A hollow rubber bumper runs across each end of a transporter, with a safety switch strip in its chamber, and its open ends have to be closed against dust and splashes. The bumper's end face is 36 mm high at the back and reaches about 71 mm forward. From the back's lower corner, the underside runs flat for 60 mm. The upper side bulges with a radius of 155 from the back's upper corner to a point 22 mm up and 64 forward, and a nose of radius 11.5 joins the two. The closure must give way with the bumper when someone is touched, and may stand out at most 10 mm. 24 a year.

What closes the end must not stiffen it, or a touch near the corner might not trip the switch. So the cap is EPDM, a soft rubber that stands up to weather and ozone, and it bonds to a rubber bumper with the same adhesive over the whole rim.

It is a plain slice, 5 mm thick, with the bumper's own outline: flat back and underside, bulging upper side and round nose. Flush edges leave nothing to catch on. It has no opening, so it covers the chamber and whatever groove holds the bumper at its back.

At 24 a year a mould isn't worth making. The caps are laser cut from sheet, and since both faces are flat and alike, one shape turned over fits either end.

CAD program (CadQuery, mm):

```python
"""Bumper cap. The origin lies halfway up the back, 18 above its lower corner, and in the middle of the thickness."""

import cadquery as cq

BUMPER_CAP = 5
BUMPER_SECTION = [(-18, 60), (-18, 0), (18, 0), (4, 64)]  # own x up, y outward
BUMPER_FLANK = 155
BUMPER_NOSE = 11.5


def bumper_face(points, nose):
    """A flat underside and back, a sloping flank and a round nose."""
    return (
        cq.Workplane("XY")
        .polyline(points[:3])
        .radiusArc(points[3], -BUMPER_FLANK)
        .radiusArc(points[0], -nose)
        .close()
    )


result = bumper_face(BUMPER_SECTION, BUMPER_NOSE).extrude(BUMPER_CAP / 2, both=True)
```
